The gear case of a handheld belt sander is open below, and this part closes it, carries the spindle's lower bearing and gives the belt head a neck to clamp on. Measured down from the case's face, which is a 68 mm square with 20 mm corners, a 0.5 mm gasket comes first, a sealed 12 x 32 x 10 ball bearing lies from 5.5 to 15.5 mm, and the head's split collar, 42 mm in bore, from 16 to 30 mm. The case offers a 62 mm register, 3.5 mm deep, and four M4 threads at ±25 mm both ways; inside it a gear's rim starts 6 mm above the face, while its 21 mm hub reaches down to the bearing. Expect 500 N radially on the bearing, 15 N m of bending at the collar, and grease inside. We need 4,000 a year.

Bearing, register and collar must share one axis, and the shape between them is hollow and stepped. I die cast it in A380 and turn the fits. Neck, bearing seat and clip groove are cut in one chucking, and the spigot is then turned from the neck.

The spigot is 61.96 mm across and 3 mm high, so it locates in the register without bottoming. The plate is 4 mm thick. Below it the wall starts at 60 mm diameter, which leaves room for the M4 heads.

The bearing goes in from below against a 3 mm web with a 27 mm hole, which clears the gear's hub. A circlip in a 33.7 mm groove holds it. The 41.96 mm neck begins below the bearing, so the collar cannot pinch the seat, and a shoulder 48 mm across sets the collar's height. At the groove, 15 N m gives only about 3.5 MPa. An annular pocket round the bearing boss keeps the walls at about 3 to 5 mm, except at the shoulder, where the metal round the bore is 8 mm thick. Pores are likeliest there, and turning the bearing seat and the groove can open them, so the first castings should be cut through at that height.

The part in CadQuery (millimetres):

```python
"""Bearing flange. z points up, and the case's face lies at z = -17."""

import math
import cadquery as cq

CASE_HALF = 34
CASE_CORNER = 20
CASE_Z = -17
REGISTER_D = 62
FLANGE_SCREWS = [(x, y) for x in (-25, 25) for y in (-25, 25)]
GASKET_T, FLANGE_T, NECK_D, NECK_SHOULDER, NECK_Z = 0.5, 4, 42, 48, -29
FLANGE_Z = CASE_Z - GASKET_T
STOCK = 0.5  # left on cast faces that are machined
B6201 = (12, 32, 10)
MAIN_BEARING_Z = -32.5
BORE_GROOVE_D, BORE_GROOVE_W = 33.7, 1.3  # DIN 472 32
ARM_Z = -47
ARM_T = 14
ARM_TOP = ARM_Z + ARM_T


def revolved(profile):
    """A piece that is one revolve about z of corners (radius, z) or (radius, z, fillet)."""
    points = [p[:2] for p in profile]
    sketch = cq.Sketch().polygon(points + points[:1])
    for r, z, radius in (p for p in profile if len(p) > 2):
        sketch = sketch.reset().vertices(cq.NearestToPointSelector((r, z, 0))).fillet(radius)
    return cq.Workplane("XZ").placeSketch(sketch.reset()).revolve(360, (0, 0, 0), (0, 1, 0))


def case_plan():
    return cq.Sketch().rect(2 * CASE_HALF, 2 * CASE_HALF).vertices().fillet(CASE_CORNER).reset()


def bearing_flange_casting():
    under, seat = FLANGE_Z - FLANGE_T, MAIN_BEARING_Z + B6201[2]
    top, depth = FLANGE_Z + STOCK, FLANGE_T + STOCK
    plate = (
        cq.Workplane(cq.Plane((0, 0, top), (1, 0, 0), (0, 0, -1)))
        .placeSketch(case_plan())
        .extrude(depth, taper=3)
    )
    body = revolved([(0, FLANGE_Z + 3), (REGISTER_D / 2 + 0.4, FLANGE_Z + 3), (REGISTER_D / 2 + STOCK, FLANGE_Z), (30, under), (28, NECK_Z, 2),
                     (NECK_SHOULDER / 2 + 0.3, NECK_Z), (NECK_SHOULDER / 2, ARM_TOP - STOCK), (NECK_D / 2 + 0.7, ARM_TOP - STOCK), (NECK_D / 2 + 0.3, ARM_Z), (0, ARM_Z)])
    cavity = revolved([(0, FLANGE_Z + 3), (28, FLANGE_Z + 3), (25, NECK_Z + 3, 1.5), (20.2, NECK_Z + 3, 1.5), (19.8, seat + 3, 1), (13.8, seat + 3),
                       (13.5, seat - STOCK), (B6201[1] / 2 - 0.75, seat - STOCK), (B6201[1] / 2 + 0.3, ARM_Z), (0, ARM_Z)])
    screw = cq.Solid.makeCone(
        4.9 / 2, 4.9 / 2 - depth * math.tan(math.radians(2.5)), depth, cq.Vector(0, 0, 0), cq.Vector(0, 0, -1)
    )
    screws = (
        cq.Workplane("XY", origin=(0, 0, top))
        .pushPoints(FLANGE_SCREWS)
        .eachpoint(lambda loc: screw.moved(loc), combine=False)
    )
    return plate.union(body).cut(cavity).cut(screws.combine())


spigot, neck = REGISTER_D / 2 - 0.02, NECK_D / 2 - 0.02
bore = (
    cq.Workplane("XY", origin=(0, 0, ARM_Z))
    .circle(B6201[1] / 2)
    .extrude(MAIN_BEARING_Z + B6201[2] - ARM_Z)
)
groove = (
    cq.Workplane("XY", origin=(0, 0, MAIN_BEARING_Z - BORE_GROOVE_W))
    .circle(BORE_GROOVE_D / 2)
    .extrude(BORE_GROOVE_W)
)
flange = (
    bearing_flange_casting()
    .cut(revolved([(spigot, FLANGE_Z), (45, FLANGE_Z), (45, FLANGE_Z + 3), (spigot - 0.5, FLANGE_Z + 3), (spigot, FLANGE_Z + 2.5)]))
    .cut(revolved([(neck - 0.5, ARM_Z), (25, ARM_Z), (25, ARM_TOP), (neck, ARM_TOP), (neck, ARM_Z + 0.5)]))
    .cut(bore)
    .cut(groove)
)

result = flange
```
